A drone's frame is two flat plates 35 mm apart, joined by posts and upright webs; design the lower, 20 a year, within 330 x 280 mm. Datum: centre line midway between the legs, x forward, mm. M3 screws: leg posts (±107.5,±32), (±124.5,±32); other posts (41.9,±90.8), (103.6,±120.2), (−40,±72), (12,±78); tail clamps (−142,±18.5), (−91,±18.5); hinge seats (84.6,±80.9); hatch (−30,±54), (84,±54); circuit board (−57,±37), (3,±37); camera (149,±11); battery socket (−81,−19), (−53,−19). Arms pivot on 8 mm screws at (72,±107), with M10 locks at (78.9,±92.6). Webs 1.5 thick, each with two 12 mm tenons 38 apart, centre on (−116.5,±25), (−69,±48.5), (−2,±70), (72,±47), turned 0, 41, 0, −18° on the left, mirrored right. A loudspeaker opens 35 mm at (138,−60), a microphone 3.4 at (145,60). Leads rise at (−70,20) and (−44,46.5), and those of the lock sensors at (102,±78). A landing puts 730 N on each leg group; each arm brings 14.6 N m.

I rout this from 2 mm phenolic laminate: it is cheap, doesn't conduct under the circuit board, and one program cuts outline and holes together, so all the positions agree.

The arm's 14.6 N m becomes a couple between the two plates, 37 mm from middle to middle: 394 N. On an 8 mm screw in 2 mm of plate that bears at 25 MPa, which the laminate stands. The webs make the plates work as one beam, so their slots must fit well. They are 12.25 x 1.75 mm, with relieved ends, because a round cutter can't leave the square corners that a tenon wants.

The outline follows the hardware, about 313 mm long, widest just ahead of the pivots and narrow at the tail. Windows lighten the areas between the load paths. A 20 mm window and a 12 mm hole let the leads up, and the 16 x 50 mm windows ahead of the locks let up those of the lock sensors, so these must stay open; the M3 holes are 3.4 mm and the lock holes 10.5.

The part in build123d (millimetres):

```python
"""Lower plate."""

import math
from build123d import *

TUBE_Z = 154  # height of the arms and the tail spar
PIVOT_X, PIVOT_Y = 72, 107  # fold pivots
ARM_TOE = 4.3  # a folded arm points this far outward
FOLD = 120  # from folded to flight
FOLD_STOPS = (-0.5, FOLD + 1)  # the stops lie past the lock holes, so that the sprung pin always meets its hole
TUBE_D = 30
GAP = 35  # between two plates, in the frame and in the pods
PLATE_T = 2
FLOOR_Z = TUBE_Z - GAP / 2
HATCH_SCREWS = [(x, side * 54) for x in (-30, 84) for side in (-1, 1)]
MOUNT_Y = 18.5
POST_D = 6.35
BUSH_BORE = 8
LOCK_R = 16
LOCK_M = 10
STOP_A = 29
SEAT_SCREW = 29
FRAME = [(-150, 29, 5), (-130, 40, 10), (-92, 60, 10), (-55, 66, 30), (-45, 80, 10), (14, 92, 20), (55, 124, 12), (114, 128, 12), (142, 95, 30), (163, 76, 8), (163, 30, 8), (158, 22, 6)]  # half outline: x, y, radius
LOWER_WINDOWS = [(-116, 0, 32, 32, 6), (-18, 0, 56, 56, 8), (47, 0, 34, 12, 5), (47, 27, 46, 16, 7), (114, 0, 40, 14, 5), (106, 86, 16, 50, 7)]  # x, y to each side, length, width, radius
LEAD_WINDOW = (-70, 20, 20, 20, 5)
LUG_HOLE = 12
SPAR_CLAMPS = (-142, -91)
MID_POSTS, HANDLE_POSTS = [(-40, -72), (-40, 72)], [(12, -78), (12, 78)]
REAR_WEB, SIDE_WEB, TAIL_WEB, FRONT_WEB = (-69, 48.5, 41), (-2, 70, 0), (sum(SPAR_CLAMPS) / 2, 25, 0), (72, 47, -18)  # shear webs, in a row from the rear legs to the front ones: x, y, angle
WEB_T = 1.5
TENON_X = 19
TENON_L = 12
BOARD_X = -27
BOARD_SIZE = (70, 84, 1.6)
BOARD_HOLES = (60, 74)
SPACER_H = 6
BOARD_INLET, INLET_TURNS = [(-17, 35), (-28, 21.8)], (90, 180)  # screw terminals for plus and minus, and the ways in which their lugs hang over the edge
LUG_REACH = 11.5
PLUG_AT = (-67, -34, 115)
HOUSING_EARS = [(PLUG_AT[0] + side * 14, PLUG_AT[1] + 15) for side in (-1, 1)]
SPEAKER_AT = (138, -60)
SPEAKER_OPEN = 35
MIC_AT = (145, 60)
GEAR_X = 116
LAP_PLAY = 0.25
RELIEF_D = 1.8
SADDLE_HOLES = (17, 64)
BRACKET_SCREWS = [(149, -11), (149, 11)]
M3_CLEAR = 3.4
SIDES = (-1, 1)  # right, left


def corners(size, x=0):
    return [(x + a * size[0] / 2, b * size[1] / 2) for a in (-1, 1) for b in (-1, 1)]


def pivot(side, swing=0):
    """A fold pivot on the floor, with x along its arm."""
    return Pos(PIVOT_X, side * PIVOT_Y) * Rot(0, 0, 180 - side * (ARM_TOE + swing))


def on_plan(place, x, y=0):
    p = (place * Pos(x, y)).position
    return p.X, p.Y


LOCK_LINES = [pivot(side) * Rot(0, 0, side * FOLD) for side in SIDES]  # x from the pivot through the lock pin
STOP_POSTS = [on_plan(pivot(side, swing), STOP_A, way * side * (TUBE_D + POST_D) / 2) for side in SIDES for swing, way in zip(FOLD_STOPS, (1, -1))]
GEAR_POSTS = [p for x in (-GEAR_X, GEAR_X) for p in corners(SADDLE_HOLES, x)]
SPAR_SCREWS, SPAR_PINCHES = ([(x, side * MOUNT_Y) for x in SPAR_CLAMPS] for side in SIDES)  # on the solid side of the clamps, and across their slits
WEBS = [Pos(x, side * y) * Rot(0, 0, side * angle) for x, y, angle in (REAR_WEB, SIDE_WEB, TAIL_WEB, FRONT_WEB) for side in SIDES]


def rounded(points):
    """A face through corners (x, y, radius)."""
    ends = []
    for before, here, after in zip(points[-1:] + points, points, points[1:] + points[:1]):
        p = Vector(here[:2])
        a, b = (Vector(before[:2]) - p).normalized(), (Vector(after[:2]) - p).normalized()
        half, r = math.radians(a.get_angle(b)) / 2, here[2]
        ends.append((p + a * (r / math.tan(half)), p + (a + b).normalized() * (r / math.sin(half) - r), p + b * (r / math.tan(half))))
    edges = [Edge.make_three_point_arc(*arc) for arc in ends if (arc[0] - arc[2]).length > 1e-6]
    edges += [Edge.make_line(a[2], b[0]) for a, b in zip(ends, ends[1:] + ends[:1])]
    face = Face(Wire(edges))
    return face if face.normal_at().Z > 0 else -face


def both_sides(half):
    return half + [(x, -y, r) for x, y, r in reversed(half)]


def mortise():
    """Takes a web's tenon; the reliefs let its ends be flat from side to side."""
    with BuildSketch() as slot:
        Rectangle(TENON_L + LAP_PLAY, WEB_T + LAP_PLAY)
        with GridLocations(TENON_L + LAP_PLAY - RELIEF_D, 1, 2, 1):
            SlotCenterToCenter(WEB_T + LAP_PLAY, RELIEF_D, rotation=90)
    return slot.face()


def to_each_side(windows):
    return [(x, y, *size) for x, out, *size in windows for y in {-out, out}]


def frame_plate(holes, windows, cut_outs=()):
    slots = [mortise().moved(web * Pos(end * TENON_X, 0)) for web in WEBS for end in (-1, 1)] + list(cut_outs)
    shared = [(M3_CLEAR, STOP_POSTS + GEAR_POSTS + MID_POSTS + HANDLE_POSTS + SPAR_SCREWS), (BUSH_BORE, [on_plan(pivot(side), 0) for side in SIDES])]
    with BuildPart() as plate:
        with BuildSketch():
            add(rounded(both_sides(FRAME)))
            for d, places in shared + holes:
                with Locations(*places):
                    Circle(d / 2, mode=Mode.SUBTRACT)
            for x, y, length, width, radius in windows:
                with Locations((x, y)):
                    RectangleRounded(length, width, radius, mode=Mode.SUBTRACT)
            add(slots, mode=Mode.SUBTRACT)
        extrude(amount=PLATE_T)
    return plate.part


BOARD_Z = FLOOR_Z + SPACER_H
TERMINALS = [Pos(BOARD_X + x, y, BOARD_Z + BOARD_SIZE[2]) * Rot(0, 0, turn) for (x, y), turn in zip(BOARD_INLET, INLET_TURNS)]

screws = corners(BOARD_HOLES, BOARD_X) + SPAR_PINCHES + BRACKET_SCREWS + HATCH_SCREWS + HOUSING_EARS + [on_plan(line, SEAT_SCREW) for line in LOCK_LINES]
holes = [(M3_CLEAR, screws + [MIC_AT]), (LOCK_M + 0.5, [on_plan(line, LOCK_R) for line in LOCK_LINES]), (SPEAKER_OPEN, [SPEAKER_AT]), (LUG_HOLE, [on_plan(TERMINALS[0], LUG_REACH)])]

result = frame_plate(holes, to_each_side(LOWER_WINDOWS) + [LEAD_WINDOW])
```
